When a spraying drone's battery is unplugged, its power plug needs a cover against dust and spray. In flight the cover is parked on a tongue at the back of the machine and must not shake off.

- Plug nose: 30 × 15 mm with rounded corners, 9.5 mm long, then a shoulder of 34 × 20 mm.
- Parking tongue: 29 × 13 mm, 26 mm long. Its axis lies 10.5 mm from a flat panel.
- Pushed on and pulled off with gloves, several times a day, with no catch to break.
- Must insulate: the plug is live at 51.8 V, and at 58.8 V when the battery is fully charged.
- Sun, crop chemicals, rinsing.
- Should be easy to see on the ground.
- 400 a year.

A stretchy cap holds by its own grip, so there is no catch to break. Silicone insulates and stands sun and rinsing, and I colour it orange so that it is found in the grass. Crop chemicals are its weak spot: the solvents and oils in some concentrates swell it. The pocket is 80.8 mm round and the tongue 84 mm, so a cap that has grown by 4% no longer grips. Splashes must be rinsed off at once, and a slack cap replaced.

The pocket is 28.2 × 12.2 mm. It stretches by 0.8 mm each way on the parking tongue, and by 1.8 and 2.8 mm on the plug's nose, where there is only 9.5 mm to hold. Its depth of 31.5 mm takes the whole tongue.

The walls are 3.3 mm behind the rim and taper by 1° so that the cap leaves its mould. The closed end is 2.5 mm thick, with rounded edges. A rim of 37 × 20 mm, 5 mm high, stiffens the mouth and gives gloved fingers an edge. The parking place allows no thicker one: the tongue spreads the cap by 0.4 mm a side, so a rim of 20.6 mm would reach 10.3 + 0.4 = 10.7 mm from the axis and press 0.2 mm into the panel. At 20 mm it reaches 10 + 0.4 = 10.4 mm, which leaves 0.1 mm of air. The cap is compression moulded in a simple two-part tool.

The model, in build123d:

```python
"""Dust cap."""

from build123d import *

def block(xs, ys, zs, radius=0, mode=Mode.ADD):
    """A box between limits, with its upright edges rounded, in the current part."""
    box = Solid.make_box(*(abs(b - a) for a, b in (xs, ys, zs)), Plane((min(xs), min(ys), min(zs))))
    add(box.fillet(radius, box.edges().filter_by(Axis.Z)) if radius else box, mode=mode)


with BuildPart() as cap:
    with BuildSketch():
        RectangleRounded(35, 19, 3)
    extrude(amount=34, taper=1)
    with BuildSketch():
        RectangleRounded(37, 20, 3.5)  # clears the panel when the tongue spreads the cap
    extrude(amount=5, taper=1)
    fillet(cap.edges().group_by(Axis.Z)[-1], 1.5)
    block((-14.1, 14.1), (-6.1, 6.1), (0, 31.5), mode=Mode.SUBTRACT)

result = cap.part
```
